Upright of a push caddy for a pool robot. It joins the wheeled base to the push handle and bridges the robot's front. Datum: x from the robot's middle, y across, z up from the ground.

- Base: two slots, |y| 45 to 152.2, widened to 188.2 between x −336.5 and −286.5. Beside them are shoulders at z 143; between them, a step at z 92.
- Axle: 10 mm, across, at x −351, z 70.
- Wheels: 140 mm, on that axle, |y| 219 to 249. They turn under this piece, their tops at z 140.
- Handle: its 51 × 116 mm stem ends at z 462. A 44.6 × 109.6 mm spigot goes 62 mm lower, centred at x −113.5.
- Two 8.8 mm posts run along x at y ±18, z 428.
- The robot fills all below a 305 mm radius about x 0, z −33, and reaches z 201 at x −235.
- Tipping the caddy takes 90 N at z 820.
- Give it a low hand-hold in front.

Outdoors, wet. 5,000 a year.

A large closed shape with light loads suits extrusion blow moulding in HDPE, which stands pool water and, in a UV-stabilised grade, sun. The skin is 3 mm.

Tipping puts 90 N × 0.52 m, or 47 N m, on the column's foot. The hollow 51 × 116 mm section sees under 3 MPa.

The legs stand in the base's slots and the body rests on its shoulders. Each leg widens into a heel, 186 mm from the middle, with 0.5 mm of play fore and aft. The heels lock the piece against tipping over their whole height, and the axle, in 10.3 mm holes, stops it lifting.

Blowing leaves the inside of a wall inexact. The column is therefore cut off at the seam and its mouth sized to 45.6 × 110.6 mm, 64 mm deep. That leaves 0.5 mm round the spigot and a 2.7 mm wall.

An 8 mm hole through the floor of each leg drains it. Without one, water that gets in at the seam and the holes would stand 22 mm deep in each, up to the axle's holes, about 0.2 l a leg.

Two hollows in the front, 100 mm wide, leave a 22 mm bar between them as the hand-hold. The back of the lower hollow lies at x −325. That gives 44 mm under the bar: the rounded front edge takes 8 mm of it, and the next 14 mm are level. With its back at x −352, the hollow would be no safe hold for lifting: it would reach only 17 mm in under the bar, and its 22 mm corner would slope the bar's underside down inward, so that wet fingers slide out.

The model, in build123d:

```python
"""Caddy middle."""

import math
from functools import cache
from build123d import *

SIDES = (-1, 1)
DRAFT = 1
SKIN, SKIN_EDGE = 3, 6  # wall and least outside radius of the hollow mouldings
WHEEL_X = -351
WHEEL_D = 140
WHEEL_Z = WHEEL_D / 2
CADDY_AXLE_D = 10
BASE_W = 526
LEG_Y = 150
STEP_Y = 45
STEP_Z = 92
SHOULDER_Z = 143
LEG_BACK = -290
COLUMN_X0, COLUMN_X1, COLUMN_Y, COLUMN_EDGE, SEAM_Z, SEAM_GAP, SOCKET_L = -139, -88, 58, 13, 462, 0.2, 62
MOUTH_WALL, MOUTH_L = 2.7, SOCKET_L + 2  # the column's mouth is sized after blowing
NOSE_SIDE = [(-384, 0), (-380, 135, 150), (-360, 194, 40), (COLUMN_X0, 294, 60), (COLUMN_X0, 500), (COLUMN_X1, 500),
             (COLUMN_X1, 385, 200), (-97, 260, 60), (-288, 184, 55), (LEG_BACK + 3, 0)]
NOSE_FRONT = [(250, 0), (246, 186, 75), (65, 283, 95), (COLUMN_Y, 385, 200), (COLUMN_Y, 500)]
NOSE_BOTTOM, RECESS_W = 40, 100
RECESSES = [(-325, 112, 166, 22), (-328, 188, 260, 14)]  # back, floor, top, radius: a grip bar stays between them
HEEL_X = -336
HEEL_Y = 186
HOOK_BOLT_Y = 18
POST_HOLE_D = 9
SHELF_BOLT_Z = 428
DRAIN_D = 8  # through the floor of each leg


def up(x=0, y=0, z=0):
    return Plane((x, y, z), (1, 0, 0), (0, 0, 1))


def down(x=0, y=0, z=0):
    return Plane((x, y, z), (1, 0, 0), (0, 0, -1))


def side(s, y=0, x=0, z=0):
    """Looks outward on the side s, y from the middle; its own y is up."""
    return Plane((x, s * y, z), (-s, 0, 0), (0, s, 0))


def along(s, x=0, y=0, z=0):
    """Looks along s * X; its own y is up."""
    return Plane((x, y, z), (0, s, 0), (s, 0, 0))


def lean(height, angle=DRAFT):
    return height * math.tan(math.radians(angle))


def mirrored(half):
    return half + [(-p[0], *p[1:]) for p in reversed(half) if p[0]]


def run(points, close=False):
    """Lines through corners (x, y) or (x, y, radius)."""
    spots, arcs = [Vector(*p[:2]) for p in points], []
    for k, p in enumerate(points):
        a, b = spots[k - 1] - spots[k], spots[(k + 1) % len(spots)] - spots[k]
        if len(p) < 3 or p[2] <= 0:
            arcs.append([spots[k]])
            continue
        a, b, half = a.normalized(), b.normalized(), math.radians(a.get_angle(b)) / 2
        reach, crown = p[2] / math.tan(half), p[2] / math.sin(half) - p[2]
        arcs.append([spots[k] + a * reach, spots[k] + (a + b).normalized() * crown, spots[k] + b * reach])
    edges = []
    for k, arc in enumerate(arcs):
        if len(arc) == 3:
            edges.append(Edge.make_three_point_arc(*arc))
        following = arcs[(k + 1) % len(arcs)][0]
        if (close or k < len(arcs) - 1) and (following - arc[-1]).length > 1e-6:
            edges.append(Edge.make_line(arc[-1], following))
    return Wire(edges)


def drawn_in(points, inset):
    """Rounded corners, anticlockwise, moved inward."""
    if sum(a[0] * b[1] - b[0] * a[1] for a, b in zip(points, [*points[1:], points[0]])) < 0:
        points = points[::-1]
    moved = []
    for k, p in enumerate(points):
        here = Vector(*p[:2])
        a, b = (here - Vector(*points[k - 1][:2])).normalized(), (Vector(*points[(k + 1) % len(points)][:2]) - here).normalized()
        here += Vector(-a.Y - b.Y, a.X + b.X) * (inset / (1 + a.dot(b)))
        moved.append((here.X, here.Y, p[2] - math.copysign(1, a.cross(b).Z) * inset if len(p) > 2 and p[2] else 0))
    return moved


def outline(points, inset=0):
    return Face(run(drawn_in(points, inset), close=True))


def rounded(length, width, radius=0, inset=0):
    return outline([(sx * length / 2, sy * width / 2, radius) for sx, sy in ((1, 1), (-1, 1), (-1, -1), (1, -1))], inset)


def listed(planes):
    return planes if isinstance(planes, list) else [planes]


def pad(planes, face, height, taper=0, mode=Mode.ADD):
    """Extrudes a sketch from each plane."""
    solid = Solid.extrude_taper(face, (0, 0, height), taper) if taper else Solid.extrude(face, (0, 0, height))
    add([solid.moved(p.location) for p in listed(planes)], mode=mode)


def pocket(planes, face, depth, taper=0):
    pad(planes, face, depth, taper, Mode.SUBTRACT)


def boss(planes, d, height, taper=0.5, mode=Mode.ADD):
    """A round boss, d across at its foot."""
    turned(planes, [(0, 0), (d / 2, 0), (d / 2 - lean(height, taper), height), (0, height)], mode)


def bore(planes, d, depth, taper=0):
    boss(planes, d, depth, taper, Mode.SUBTRACT)


def turned(planes, points, mode=Mode.ADD):
    """Revolves corners (r, z) about each plane's normal."""
    solid = Solid.revolve(Plane.XZ * outline(points), 360, Axis.Z)
    add([solid.moved(p.location) for p in listed(planes)], mode=mode)


def block(x0, x1, y0, y1, z0, z1, radius=0, grow=0):
    """A box with all its edges rounded, grown by a wall."""
    box = Solid.make_box(x1 - x0 + 2 * grow, y1 - y0 + 2 * grow, z1 - z0 + 2 * grow, up(x0 - grow, y0 - grow, z0 - grow))
    return box.fillet(radius + grow, box.edges()) if radius else box


def across(face, width):
    """A side view (x, z), drawn out along Y to both sides."""
    return Solid.extrude(side(-1, width / 2) * face, (0, width, 0))


def sharp_edges(part):
    faces = {}
    for face in part.faces():
        for edge in face.edges():
            faces.setdefault(edge, []).append(face)
    return [e for e, pair in faces.items() if len(pair) == 2 and e.length > 1e-3 and pair[0].normal_at(e @ 0.5).get_angle(pair[1].normal_at(e @ 0.5)) > 8]


def beside_leg(s, grow):
    """What the nose leaves free for the base, under its shoulder."""
    plan = [(-500, LEG_Y), (HEEL_X, LEG_Y, 4), (HEEL_X, HEEL_Y, 8), (-200, HEEL_Y), (-200, 350), (-500, 350)]
    room = Solid.extrude(up(z=-50) * outline([(x, s * y, *r) for x, y, *r in plan], -grow), (0, 0, SHOULDER_Z + 50 + grow))
    return room.fillet(2 + grow, room.edges().group_by(Axis.Z)[-1])


@cache
def nose_form(inset=0):
    """The caddy's nose and column, running on past the seam; with inset the room in it."""
    with BuildPart() as form:
        add(across(outline(NOSE_SIDE, inset), 600))
        pad(along(1, -500), outline(mirrored(NOSE_FRONT), inset), 600, mode=Mode.INTERSECT)
        fillet([e for e in form.edges() if abs(e.center().Y) > 1 and e.bounding_box().size.Z > 1e-3], COLUMN_EDGE - inset)
        cuts = [block(-500, 0, -300, 300, -50, NOSE_BOTTOM, 0, inset),
                block(-500, -200, -STEP_Y - 1.5, STEP_Y + 1.5, -50, STEP_Z + 1.5, 4, inset),  # the base's step passes between the legs
                *(beside_leg(s, inset) for s in SIDES),
                *(block(-480, back, -RECESS_W / 2, RECESS_W / 2, floor, top, r, inset) for back, floor, top, r in RECESSES)]
        for cut in cuts:
            add(cut, mode=Mode.SUBTRACT)
        fillet(sharp_edges(form.part), SKIN_EDGE - inset)
    return form.part


COLUMN_X, COLUMN_T = (COLUMN_X0 + COLUMN_X1) / 2, COLUMN_X1 - COLUMN_X0
SHELF_HOLES = [along(1, COLUMN_X0, s * HOOK_BOLT_Y, SHELF_BOLT_Z) for s in SIDES]

with BuildPart() as part:
    add(nose_form())
    add(nose_form(SKIN), mode=Mode.SUBTRACT)
    split(bisect_by=up(z=SEAM_Z - SEAM_GAP), keep=Keep.BOTTOM)
    pocket(down(COLUMN_X, 0, SEAM_Z), rounded(COLUMN_T, 2 * COLUMN_Y, COLUMN_EDGE, MOUTH_WALL), MOUTH_L)
    bore(side(1, -BASE_W / 2, WHEEL_X, WHEEL_Z), CADDY_AXLE_D + 0.3, BASE_W)
    bore(SHELF_HOLES, POST_HOLE_D, COLUMN_T)
    bore([up(WHEEL_X, s * (STEP_Y + LEG_Y) / 2, NOSE_BOTTOM - 1) for s in SIDES], DRAIN_D, SKIN + 2)

result = part.part
```
